Current leaves a sealed battery cell through this post, 66 A steadily and 180 A for 10 s, and the post also clamps the terminal's parts to the lid round a 12 mm hole. With heights from the lid's underside, an aluminium block lies from +2.5 to +5.0 mm, with a 7 mm hole countersunk at 90° to 9.8 mm under a flat busbar; a plastic tray with a 10.2 mm bore lies between block and lid and must not take the setting force. Below the lid, a rubber ring of 9.8 mm bore and 15.5 mm outside must be squeezed from 2.2 to 1.6 mm, an insulator's boss, 18.5 mm inside and 22 mm outside, needs support at −1.6 mm, and a 1.2 mm aluminium connector with a 10.06 mm hole is welded on with its top at −3.1 mm; the yearly need is 3,000,000.

The post has to carry current, set a seal's squeeze and close as a rivet. Aluminium 1050 conducts well, is soft enough to upset, and welds to the aluminium block and connector. Cold heading from wire suits a stepped round part at 3,000,000 a year.

The 21 mm flange supports the ring and overlaps the insulator's boss by 1.25 mm all round. Its 1.5 mm thickness puts the connector at the height asked for, on a 10 mm spigot.

The 10 mm shank ends in a shoulder 4.1 mm above the flange. The block lands there, metal on metal, so the setting force stays out of the tray and the ring keeps 1.6 mm. The shoulder's area is π/4 × (10² − 7²) = 40 mm².

The 7 mm neck has 38 mm², or 1.7 A/mm² at 66 A. Its end is spread into the countersink and stops 0.3 mm below the block's face, so the busbar lies flat. The head has a shallow dish with a central pit.

CAD program (CadQuery, mm):

```python
"""Positive post. A stepped rivet, as set. Z = 0 is the flange's upper face, 1.6 mm below the lid's underside."""

import cadquery as cq

HEIGHT = 102
LID_T = 2
SEAT_DEPTH = 0.4  # keys each tray to the lid
BLOCK_T = 2.5
TRAY_FLOOR = 0.9
SINK_D, HEAD_DROP = 9.8, 0.3  # the rivet head stays under the weld face
DISH_D, DISH_DEPTH, PIT_D, PIT_DEPTH = 6.5, 0.3, 1.4, 0.7
POST_D, NECK_D, FLANGE_D, FLANGE_T = 10, 7, 21, 1.5
BOSS_H = 0.3
SINK_DEPTH = (SINK_D - NECK_D) / 2
FILM = 0.1
PAD_T = 0.5
LOWER_T = 1.3
LINK_T = 1.2
Z_CAN = PAD_T + FILM
Z_TOP = Z_CAN + HEIGHT
Z_LID = Z_TOP - LID_T
Z_TRAY = Z_TOP - SEAT_DEPTH
Z_BLOCK = Z_TRAY + TRAY_FLOOR
Z_FLANGE = Z_LID - LOWER_T - BOSS_H
SHOULDER = Z_BLOCK - Z_FLANGE  # the block is riveted down on it, which sets the ring's squeeze
POST_FOOT = [(0, -FLANGE_T - LINK_T), (POST_D / 2, -FLANGE_T - LINK_T), (POST_D / 2, -FLANGE_T),
             (FLANGE_D / 2, -FLANGE_T), (FLANGE_D / 2, 0), (POST_D / 2, 0)]  # spigot and flange

face = Z_BLOCK + BLOCK_T - Z_FLANGE
top = face - HEAD_DROP
dish = top - DISH_DEPTH
post = (
    cq.Workplane("XZ")
    .polyline([*POST_FOOT, (POST_D / 2, SHOULDER), (NECK_D / 2, SHOULDER), (NECK_D / 2, face - SINK_DEPTH),
               (SINK_D / 2 - HEAD_DROP, top), (DISH_D / 2, top), (DISH_D / 2 - DISH_DEPTH, dish),
               (PIT_D / 2, dish), (0, dish - PIT_DEPTH)])
    .close()
    .revolve(360, (0, 0, 0), (0, 1, 0))
)

result = post
```
